At the intake of a small flooded thruster, the motor's base ends in a flat ring-shaped face, 36.7 mm across and 1.7 mm wide; it is open inside, with two 5.2 mm screw bosses level with that face. Shape the piece that covers it and leads the water in smoothly. Above that face stand a shaft end, 1.5 mm high, and a 10 mm shaft collar, 1.1 mm high, both on the axis. A 5 mm cable rises 10.5 mm off the axis and bends outward at 15 mm radius, until its centre runs level 7.5 mm above the face. The base has two pilot holes for 2.2 mm tapping screws, 7 mm deep, 12 mm either side of the axis and square to the cable's direction. Sea water fills everything and must be able to enter the motor here; 1,600 a year.

With 1,600 a year and a rounded hollow form, an injection moulding in polycarbonate is the obvious route. It needs no seal, as the motor is flooded.

The outside starts flush with the base at 36.7 mm and closes to a blunt tip 20 mm ahead of it. The nominal wall is 2 mm. The hollow inside clears the shaft and collar easily.

Two posts stand inside at the screws. Each has a well open to the front and a 2 mm floor with a 2.5 mm hole, so an 8 mm screw bites 6 mm into the base and its head sits inside the well.

The cable leaves through a notch in the rim, 10.2 mm high and nearly 7 mm wide at its foot. The cable doesn't fill it, so water gets in as well. The notch is open at the rim and its sides lean about 4 degrees, so the mould's two halves can form it without a slide.

CAD program (build123d, mm):

```python
"""Nose cone. Z runs along the axis toward the tip, and the base's face lies at z = 38; the cable leaves along +X."""

from math import acos, radians, sin, tan
from build123d import *

SIDES = (1, -1)
UP = (Align.CENTER, Align.CENTER, Align.MIN)
HUB_R = 18.5
CONE_WALL = 2
BASE_Z = (23, 38)
POST = (10.5, 6, 30)  # the stator's potted lead-out, from whose end the cable leaves: radius, diameter, top
NOSE_TIP = 58
NOSE_BLUNT = 0.16
NOSE_SCREW_R = 12
CABLE_Z = 45.5
NOSE_NOTCH = (3.5, 2.7)  # for the cable: half width at its foot and its top; the mould's halves shut on its sides, which lean 4 degrees


def corners_rounded(points, closed=True):
    """For each corner (x, y[, z], radius): where its rounding begins, its middle, and where it ends."""
    spots = [Vector(*p[:-1]) for p in points]
    out = []
    for k, p in enumerate(spots):
        radius = points[k][-1]
        if not radius or not closed and k in (0, len(spots) - 1):
            out.append((p, None, p))
            continue
        a, b = (spots[k - 1] - p).normalized(), (spots[(k + 1) % len(spots)] - p).normalized()
        half = acos(max(-1, min(1, a.dot(b)))) / 2
        out.append((p + a * (radius / tan(half)), p + (a + b).normalized() * (radius / sin(half) - radius), p + b * (radius / tan(half))))
    return out


def winding(points):
    """1 if the corners run anticlockwise, else -1."""
    return 1 if sum(a[0] * b[1] - b[0] * a[1] for a, b in zip(points, points[1:] + points[:1])) > 0 else -1


def outline(points):
    """A sketch from corners (x, y) or (x, y, radius)."""
    parts = corners_rounded([(*p, 0)[:3] for p in points[::winding(points)]])
    edges = []
    for (start, middle, end), following in zip(parts, parts[1:] + parts[:1]):
        if middle is not None:
            edges.append(Edge.make_three_point_arc(start, middle, end))
        if (following[0] - end).length > 1e-6:
            edges.append(Edge.make_line(end, following[0]))
    return Face(Wire(edges))


def both_x(half):
    return half + [(-p[0], *p[1:]) for p in reversed(half)]


def ogive(radius, rim, tip, straight, blunt=0.42):
    """The face that revolves to a cone with a round tip; it runs nearly straight for a while from its rim."""
    way = 1 if tip > rim else -1
    knee, length = rim + way * straight, abs(tip - rim) - straight
    r = radius - straight * tan(radians(1))
    curve = Edge.make_bezier((r, knee), (r * 0.99, knee + way * length * 0.5), (r * blunt, tip), (0, tip))
    return Plane.XZ * Face(Wire([Edge.make_line((0, rim), (radius, rim)), Edge.make_line((radius, rim), (r, knee)), curve, Edge.make_line((0, tip), (0, rim))]))


def nose_notch():
    foot, top = NOSE_NOTCH
    return Plane.YZ.offset(POST[0]) * outline(both_x([(foot, BASE_Z[1] - 1, 0), (top, CABLE_Z + top, top - 0.1)]))


rim = BASE_Z[1]
with BuildPart() as nose:
    revolve(ogive(HUB_R - 0.14, rim, NOSE_TIP, 4, NOSE_BLUNT), Axis.Z)
    with BuildPart(mode=Mode.SUBTRACT):
        revolve(ogive(HUB_R - 0.14 - CONE_WALL, rim, NOSE_TIP - CONE_WALL, 4, NOSE_BLUNT), Axis.Z)
        with Locations(*[(0, sy * NOSE_SCREW_R, rim) for sy in SIDES]):
            Cone(4.6, 4.9, NOSE_TIP - rim, align=UP, mode=Mode.SUBTRACT)
    with Locations(*[(0, sy * NOSE_SCREW_R, rim + CONE_WALL) for sy in SIDES]):
        Cone(2.6, 2.9, NOSE_TIP - rim, align=UP, mode=Mode.SUBTRACT)
        Hole(1.25)
    extrude(nose_notch(), amount=HUB_R, mode=Mode.SUBTRACT)

result = nose.part
```
